- Job: guide and protect a 5 mm sensor lead that runs along the inside of a hollow lifting fork, from the nose to the heel.
- Lengths count from the fork's face, widths from its centreline, heights from the floor with the fork lowered.
- Fork: an inverted channel with its top's underside at 89 and its side wall's inner face at 86.5. The corner between them has an inside radius of 14.
- A stiffening bar lies along the wall, from 66.5 to 86.5 wide, with its top at 74. It ends at 820.
- A rib occupies the heel up to 100. The nose begins at 1,000.
- A fixed support arm with rollers fills the fork's middle, out to 63.5 from the centreline, each time the fork comes down. It would shear a loose lead.
- No load but the lead's weight and knocks. Two per truck, 600 a year.

The only safe place for the lead is the 15 mm gap above the stiffening bar, since the support arm sweeps everything nearer the middle. A round tube of 10 mm fits there. It rests on the bar with its axis at 79 high and 75.5 from the centreline. That is 5 mm under the fork's top and clear of the rounded corner.

With a wall of 1 mm the bore is 8, so the 5 mm lead can be pushed through from one end and replaced.

The tube starts 10 mm past the heel rib and runs 890 mm to the nose, where the lead turns toward its sensor. The last 180 mm pass the end of the bar and hang free, which a steel tube does without help.

Mild steel can be welded to the bar and coated with the fork. Each duct is one saw cut from stock tube, with nothing bent or drilled. A sawn edge would chafe the lead as it is pushed through and where it turns, so a countersink breaks the bore's edge by 0.5 mm at each end before the tube is welded in. This opens the mouths to 9 mm and leaves half of the wall as a rim.

The model, in build123d:

```python
"""Fork duct. x = 0 lies 330 behind the fork's face, y = 0 on the duct's own axis (75.5 from the fork's centreline), and z = 0 on the floor."""

from functools import cache
from build123d import *

FORK_L = 1150
FORK_H = 56
FORK_TOP = 95
FORK_FACE = 330
FORK_LOW, FORK_TIP = FORK_TOP - FORK_H, FORK_FACE + FORK_L
FLANK_H = 35
HEEL_RIB_END = FORK_FACE + 100
NOSE_X = FORK_TIP - 150
DUCT_D = 10
DUCT_EDGE = 0.5  # broken off the bore at both mouths, to spare the lead
DUCT_FROM = HEEL_RIB_END + 10
DUCT_Z = FORK_LOW + FLANK_H + 5


def aft(x, spots):
    return [Location(Plane((x, y, z), (0, 1, 0), (1, 0, 0))) for y, z in spots]


def boss(d, places, height, mode=Mode.ADD):
    with Locations(*places):
        Cylinder(d / 2, height, align=(Align.CENTER, Align.CENTER, Align.MIN), mode=mode)


def drill(d, places, depth):
    with Locations(*places):
        Cylinder(d / 2, depth, align=(Align.CENTER, Align.CENTER, Align.MAX), mode=Mode.SUBTRACT)


@cache
def make_fork_duct():
    with BuildPart() as duct:
        boss(DUCT_D, aft(DUCT_FROM, [(0, DUCT_Z)]), NOSE_X - DUCT_FROM)
        drill(DUCT_D - 2, aft(NOSE_X, [(0, DUCT_Z)]), NOSE_X - DUCT_FROM)
        chamfer(duct.edges().filter_by(GeomType.CIRCLE).sort_by(SortBy.RADIUS)[:2], DUCT_EDGE)
    return duct.part


result = make_fork_duct()
```
